A sheet-metal skirt of about 17 kg hangs on the side of a machine table and must be pressed flat along its whole upper edge, so that coolant and chips don't get behind it. The skirt's flange is 2 mm thick and 2,510 mm long, lies from 8 to 85 mm below the table's top, and folds outward at its lower end; the table's side is flat over 2,600 mm, and nothing may stand above its top. The skirt comes off for cleaning, and with two on each of two tables and 12 machines a year, 48 strips are needed.

Screw heads alone would press a 2 mm sheet only where they sit, and it would gape between them. A flat bar 6 mm thick is (6/2)³ = 27 times as stiff for its width, so nine M10 screws at a pitch of 310 mm are enough to hold the whole edge down.

The strip is 75 mm high. Its upper edge stays 5 mm below the table's top, out of the way of the work. Its lower edge ends 5 mm above the skirt's fold, so it lies on flat sheet and not on the bend. At 2,600 mm it covers the flat of the table's side and passes the sheet by 45 mm at each end.

It is sawn from bright S235 flat bar, drilled and oiled. The bar is straight and smooth as bought, so sawing and nine plain 11 mm holes are all the work. The holes are alike, and screws and strip come off from outside.

The part in OpenSCAD (millimetres):

```openscad
// Skirt strip, in its place on the table. The origin lies on the table's upright middle axis,
// at the floor of the pit that the machine stands in, 1650 below the table's top.
// z points up, y runs along the strip, and the table's side lies at x = 1000.

$fn = 96;

eps = 0.1;

CLEARANCE = 11;  // M10
FLOOR = 1000;  // hall floor above the pit's floor
TABLE_W = 2000;
TABLE_L = 3000;
TABLE_CORNER = [240, 200];
TABLE_TOP = FLOOR + 650;
SKIRT_TOP = 1565;
SKIRT_T = 2;
STRIP_T = 6;
SKIRT_SCREWS = [for (k = [0 : 8]) [TABLE_W / 2 + SKIRT_T, -1240 + 2480 * k / 8, 1615]];

// A box between the limits x, y and z.
module block(x, y, z) {
    translate([x[0], y[0], z[0]])
        cube([x[1] - x[0], y[1] - y[0], z[1] - z[0]]);
}

difference() {
    length = TABLE_L - 2 * TABLE_CORNER[1];
    block([TABLE_W / 2 + SKIRT_T, TABLE_W / 2 + SKIRT_T + STRIP_T],
          [-length / 2, length / 2],
          [SKIRT_TOP + 5, TABLE_TOP - 5]);

    // clearance holes
    for (seat = SKIRT_SCREWS)
        translate(seat - [eps, 0, 0])
            rotate([0, 90, 0])
                cylinder(d = CLEARANCE, h = STRIP_T + 2 * eps);
}
```
